In a greenhouse robot, four columns hold the electronics deck above the floor plate, with about 12 kg of deck, electronics, body shell and camera head on them. They stand at the corners of a 320 x 247 mm rectangle; the deck's underside is 312 mm above the floor's top. Floor and deck are 3 mm plates with 6.6 mm holes, and the lower screw also passes a 25 mm frame tube, so that column and frame clamp the floor between them. Emergency braking reaches 3.4 m/s². Cables and hoses climb beside the columns and need places to be tied. Twenty columns are needed a year.

The load is small: braking gives 12 x 3.4 / 4 = 10 N a column, or 3.2 N m at its foot if the column stood alone. What matters is a square end, a firm screw and somewhere to tie cables.

Slotted aluminium profile, 20 x 20 mm, offers all three. It is sawn to 312 mm, and its 5 mm core is tapped M6 at both ends with no welded feet or brackets. The 22 mm threads give room for the long frame bolt below and the short deck screw above. Over the 10 mm half width, the foot moment asks only 320 N of clamping.

The 6 mm slots on all four sides take the ties at any height. The profile is anodised for the damp air, with its ends masked.

The part in FreeCAD (millimetres):

```python
"""Lower upright."""

import math
import FreeCAD as App
import Part
from FreeCAD import Vector


def sin(angle):
    return math.sin(math.radians(angle))


def cos(angle):
    return math.cos(math.radians(angle))


plate_t = 3
tube = 25
frame_z = 190
floor_z = frame_z + tube
floor_top = floor_z + plate_t
profile_w, profile_core, profile_slot, profile_thread_l = 20, 5, 6, 22  # slotted profile 20 x 20, slot 6
deck_z = 530


def holes(part, places, diameter, low, high):
    """Drills the part, square to the XY plane."""
    for x, y in places:
        part = part.cut(Part.makeCylinder(diameter / 2, high - low, Vector(x, y, low)))
    return part


profile_side = [(profile_w / 2, -profile_w / 2), (profile_w / 2, -profile_slot / 2), (8.2, -profile_slot / 2), (8.2, -5.5), (6.8, -5.5), (4.4, -3.1)]
profile_side += [(x, -y) for x, y in reversed(profile_side[1:])]
profile_outline = [Vector(x * cos(a) - y * sin(a), x * sin(a) + y * cos(a), 0) for a in range(0, 360, 90) for x, y in profile_side]
lower_upright_l = deck_z - floor_top
length = lower_upright_l

profile = Part.Face(Part.makePolygon(profile_outline + profile_outline[:1]))
bar = profile.extrude(Vector(0, 0, length))
bar = holes(bar, [(0, 0)], profile_core, 0, length)
bar = holes(bar, [(0, 0)], 6, 0, profile_thread_l)
bar = holes(bar, [(0, 0)], 6, length - profile_thread_l, length)

result = bar
Part.show(result)
```
